- The outward half of the left arm's cover on a figure-shaped robot, from rounded shoulder to cuff.
- Datum: the upright parting plane, 198 mm left of the robot's middle. Heights are from the floor, distances ahead from the axis of the tube's upright run.
- A 31.75 mm tube lies in that plane: down the shoulder line from about 1,015, round a 70 mm bend, then ahead at 782.
- Bonded ribs hold the shell, one level at 925 and three upright at 126, 204 and 314 ahead. Paste takes up 0.1 to 3 mm.
- The other half of the cover meets it at the parting. From 135 ahead and above 816 that half is cut away for the tray, and the upright wall of the tray's rest is glued to this one instead. A hand butts on at 318 ahead.
- A tray's rim overhangs by 17 mm from 125 ahead, underside at 842.
- Nothing may stand more than 77 outward.
- It carries no tray load, but gets knocks and wiping. 120 a year.

A cover with no tray load can be thin, and 120 a year suits a cheap one-sided tool. I form it from ABS to a 3 mm wall. The tool shapes the outside, which guests see; the ribs' paste takes up what the inside varies.

Parting the arm on the plane of the tube makes the half a shallow dish with no undercut, despite the bent elbow. It is at most 59 mm deep, at the cuff, which also keeps it inside the 77 mm limit. The surfaces leave the parting with 2 degrees of draft, so it releases.

The upper arm is nearly round, about 94 mm fore and aft at its fullest. Toward the cuff the section grows squarer and its top stays at about 840 mm, so the tray's rim passes over it. One trim along the parting and the cuff finishes the shape. It stops 0.09 mm short of the plane to leave room for glue, and is then painted.

The part in CadQuery (millimetres):

```python
"""Left arm outer, drawn where it sits on the robot: x = 0 is the robot's middle, so the parting plane is x = 198. Ahead is -y, and z is the height from the floor."""

import math
import cadquery as cq

ARM_WALL = 3
DRAFT = 0.035  # the slope of the arm's sides away from the parting
SEAM = 0.09  # each half shell stops so far short of its parting, for glue or for play
ARM_X, CUFF_Y = 198, -318
ARM_ROWS = [(0, 1142, 0, 0.5, 0.5, 1, 1, 2), (0, 1138, 0, 28, 14, 18, 18, 2), (0, 1126, 0, 41, 28, 32, 32, 2), (0, 1102, 0, 46, 43, 43, 43, 2), (0, 1060, 0, 47, 48, 47, 47, 2),
            (0, 1000, 0, 47, 46, 46, 46, 2), (0, 925, 0, 46, 41, 43, 43, 2), (-2, 872, 4, 50, 44, 46, 46, 2), (-8, 834, 18, 54, 48, 52, 50, 2),
            (-28, 806, 40, 54, 50, 57, 54, 2.2), (-66, 797, 64, 53, 51, 49, 56, 2.5), (-122, 796, 90, 52, 52, 44, 52, 3), (-200, 797, 90, 52, 55, 43, 52, 3.2),
            (CUFF_Y, 798, 90, 51, 59, 42, 54, 3.2)]
UP = (0, 0, 1)


def eased(rows, steps, measure):
    """Rows on smooth curves that pass through the given ones and never overshoot them, so many to each span."""
    spans = [math.dist([a[k] for k in measure], [b[k] for k in measure]) for a, b in zip(rows, rows[1:])]
    rates = [[(v - u) / h for u, v in zip(a, b)] for a, b, h in zip(rows, rows[1:], spans)]
    slopes = [rates[0], *([2 * p * q / (p + q) if p * q > 0 else 0 for p, q in zip(a, b)] for a, b in zip(rates, rates[1:])), rates[-1]]
    return [[(1 + 2 * t) * (1 - t) ** 2 * a + t * (1 - t) ** 2 * h * p + t * t * (3 - 2 * t) * b + t * t * (t - 1) * h * q for a, b, p, q in zip(rows[k], rows[k + 1], slopes[k], slopes[k + 1])]
            for k, h in enumerate(spans) for t in (i / steps for i in range(steps))] + [list(rows[-1])]


def evenly(arches, step):
    """Arches at even steps: a surface through uneven sections bulges."""
    run = [0]
    for a, b in zip(arches, arches[1:]):
        run.append(run[-1] + sum((q - p).Length for p, q in zip(a, b)) / len(a))
    count = round(run[-1] / step)
    spots = [run[-1] * k / count for k in range(count + 1)]
    spans = [min(sum(r <= s for r in run), len(run) - 1) for s in spots]
    return [[p + (q - p) * ((s - run[i - 1]) / (run[i] - run[i - 1])) for p, q in zip(arches[i - 1], arches[i])] for s, i in zip(spots, spans)]


def half_oval(count, fullness):
    """Points across half a unit oval, from 1 to -1. Its fullness at each angle is 2 for a circle, 4 for nearly a square."""
    ways = [(math.cos(math.pi * k / count), math.sin(math.pi * k / count)) for k in range(count + 1)]
    return [(c * r, s * r) for c, s in ways for r in [(abs(c) ** fullness(c) + abs(s) ** fullness(c)) ** (-1 / fullness(c))]]


def head_way(angle):
    """The direction so many degrees forward from straight up."""
    return cq.Vector(0, -math.sin(math.radians(angle)), math.cos(math.radians(angle)))


def arm_oval(row, side):
    """Half a section of the arm: outward and forward of its centre."""
    inward, outward, front, back, n = row[3:]
    reach = outward if side > 0 else inward
    return [(side * (SEAM + v * reach), u * ((front if u > 0 else back) - DRAFT * v * (1 - v) * reach)) for u, v in half_oval(16, lambda c: n if c > 0 else 2)]


def arm_arches(side):
    """Sections of the outer (side 1) or inner (-1) half of the left arm, from the shoulder to the cuff."""
    return [[cq.Vector(ARM_X + u, row[0], row[1]) + head_way(90 - row[2]) * v for u, v in arm_oval(row, side)][::-side] for row in eased(ARM_ROWS, 16, (0, 1, 4))]


def sunk(arches, depth, pull):
    """The same arches, so far under the skin. An open end stays in its plane, and a closed top sinks straight down."""
    out = []
    for k, arch in enumerate(arches):
        before, after = arches[max(k - 1, 0)], arches[min(k + 1, len(arches) - 1)]
        along = [pull, *(b - a for a, b in zip(arch, arch[2:])), -pull]
        normals = [t.cross(b - a).normalized() for t, a, b in zip(along, before, after)]
        if k in (0, len(arches) - 1):
            square = (arch[len(arch) // 2] - arch[0]).cross(arch[-1] - arch[0])
            if (arch[-1] - arch[0]).Length < 5:  # a closed top
                normals = [cq.Vector(UP)] * len(arch)
            else:
                flat = [n - square * (n.dot(square) / square.dot(square)) for n in normals]
                normals = [n * (1 / n.dot(n)) for n in flat]
        out.append([p - n * depth for p, n in zip(arch, normals)])
    return out


def skin(arches, pull, depth):
    """The smooth face so far under the skin, and its four edges: at the first arch, along one rim, at the last arch, along the other rim."""
    arches = sunk(evenly(arches, 4.5), depth, cq.Vector(pull))
    face = cq.Face.makeSplineApprox(arches, tol=0.02, minDeg=3)  # an arm turns a corner, and is faired through its points
    k, i = len(arches) // 2, len(arches[0]) // 2
    spots = [cq.Vertex.makeVertex(*p.toTuple()) for p in (arches[0][i], arches[k][0], arches[-1][i], arches[k][-1])]
    return face, [min(face.Edges(), key=lambda e: e.distance(p)) for p in spots]


def closed(faces):
    solid = cq.Solid.makeSolid(cq.Shell.makeShell(faces))
    return solid.fix() if solid.Volume() < 0 else solid


def half_shell(arches, pull, outer, inner):
    """The wall between two depths under the skin."""
    (show, edges), (back, others) = skin(arches, pull, outer), skin(arches, pull, inner)
    return closed([show, back, *(cq.Face.makeRuledSurface(a, b) for a, b in zip(edges, others))])


def make_left_arm_outer():
    return cq.Workplane(obj=half_shell(arm_arches(1), (1, 0, 0), 0, ARM_WALL))


result = make_left_arm_outer()
```
